Both hind legs of a small hopping toy turn together on one axle, driven by a lever near its middle. Distances are from the toy's middle plane.

The axle must:
- carry a plastic lever, whose arm lies between 2.4 right and 1.1 left, and whose sleeve reaches 15 to each side and is 4.6 mm across at its ends;
- carry a plastic leg on each side, in a blind socket from 15 to 20.25, inside a boss 5.8 mm across;
- hold the legs and the lever at fixed angles to one another;
- pass 640 N mm from either leg to the lever without yielding;
- let the legs be pushed on by hand, and not rust in a child's hands.

The lever and the sockets will be moulded to suit whatever section is chosen. 100,000 are needed a year.

A round axle would need flats cut at three places, all in line. Drawn hexagon wire has its drive faces along the whole length, so it only has to be straightened, cut to length, pointed, tumbled and plated.

I choose C45 steel, 2.5 mm across flats. Taken as a 2.5 mm round, the shear is 16 x 640/(π x 2.5³) = 209 MPa, which drawn C45 carries. Across the corners it measures 2.9 mm, which leaves about 0.85 mm of plastic round it in the 4.6 mm sleeve ends and 1.4 mm in the legs' bosses.

The length is 40 mm. Each end then stops 0.25 mm short of its socket's floor, so the leg can seat against the sleeve and not on the axle. Both ends are pointed at 45 degrees, to find the sockets by hand. Nickel plating keeps off rust.

CAD program (FreeCAD, mm):

```python
"""Hip axle."""

import math

import FreeCAD as App
import Part
from FreeCAD import Vector

LEAD_IN = 0.3
AXLE_AF = 2.5
AXLE_L = 40

corner_r = AXLE_AF / 2 / math.cos(math.radians(30))
corners = [
    Vector(
        corner_r * math.cos(math.radians(60 * i)),
        corner_r * math.sin(math.radians(60 * i)),
        -AXLE_L / 2,
    )
    for i in range(6)
]
hexagon = Part.Face(Part.makePolygon(corners + [corners[0]]))
axle = hexagon.extrude(Vector(0, 0, AXLE_L))

pointed = Part.makeCylinder(AXLE_AF / 2 + LEAD_IN, AXLE_L, Vector(0, 0, -AXLE_L / 2))
rims = [e for e in pointed.Edges if isinstance(e.Curve, Part.Circle)]
pointed = pointed.makeChamfer(2 * LEAD_IN, rims)

result = axle.common(pointed)
Part.show(result)
```
